Long edge member for the deck of a 1,200 kg load carrier, 300 a year. Besides carrying load, it stores two of the deck's removable side posts.

Positions along the member are from its middle.

- Posts: 50 mm square, 600 long, pushed in from each end until their inner ends are 13 from the middle. Each must slide freely and be clamped at ±451 by an M10 wing bolt from the outer side. The bolt's weld nut has a centring collar for a 12.5 mm hole.
- Cross members, 60 high, join the inner side at ±225 and ±450, level with it above and below. Post sockets join it at 0 and ±580, each 60 long.
- Worst load: 5.9 kN down, 445 beyond the support at 225.
- Outdoors, with knocks from pallets.

A hollow section that takes a 50 mm post can be beam and store in one. A 60 x 60 x 4 tube in S355 has a 52 bore, so a post slides with 1 mm all round, and its height matches the cross members. Welded tube has a bead along the seam inside, which can take up that play and jam a post, so the tube must be ordered with its inner bead removed.

At the support the load gives 5,900 x 445 = 2.6 kN m. The tube's section modulus is about 14.5 cm³, so the stress is 180 MPa, half of S355's yield.

It is sawn square to 1,210, which covers the outer sockets' full length up to 610 but for 5 mm at each end. The posts' outer ends stand 8 mm proud.

The only machining is two 12.5 holes at ±451, in the outer wall alone, for the nuts' collars. They lie at mid-height, where bending stress is least. The tube is painted with the welded deck.

The part in build123d (millimetres):

```python
"""Side tube."""

from build123d import *

SIDES = (-1, 1)  # left, right
TUBE, TUBE_WALL, TUBE_R = 60, 4, 8
SIDE_TUBE_L = 1210
WING_X = 451
NUT_HOLE = {5: 7, 6: 8, 10: 12.5}  # by thread size: the hole for a weld nut's centring collar
CUT = Mode.SUBTRACT


def round_bar(d, a, b, mode=Mode.ADD):
    way = Vector(b) - Vector(a)
    add(Solid.make_cylinder(d / 2, way.length, Plane(a, z_dir=way)), mode=mode)


def square_tube(w, h, wall, r, length):
    """A hollow section along x, about its middle."""
    with BuildPart() as tube:
        with BuildSketch(Plane.YZ):
            RectangleRounded(w, h, r)
            RectangleRounded(w - 2 * wall, h - 2 * wall, r - wall, mode=CUT)
        extrude(amount=length / 2, both=True)
    return tube.part


with BuildPart() as tube:
    add(square_tube(TUBE, TUBE, TUBE_WALL, TUBE_R, SIDE_TUBE_L))
    for s in SIDES:
        round_bar(NUT_HOLE[10], (s * WING_X, 0, 0), (s * WING_X, TUBE, 0), CUT)

result = tube.part
```
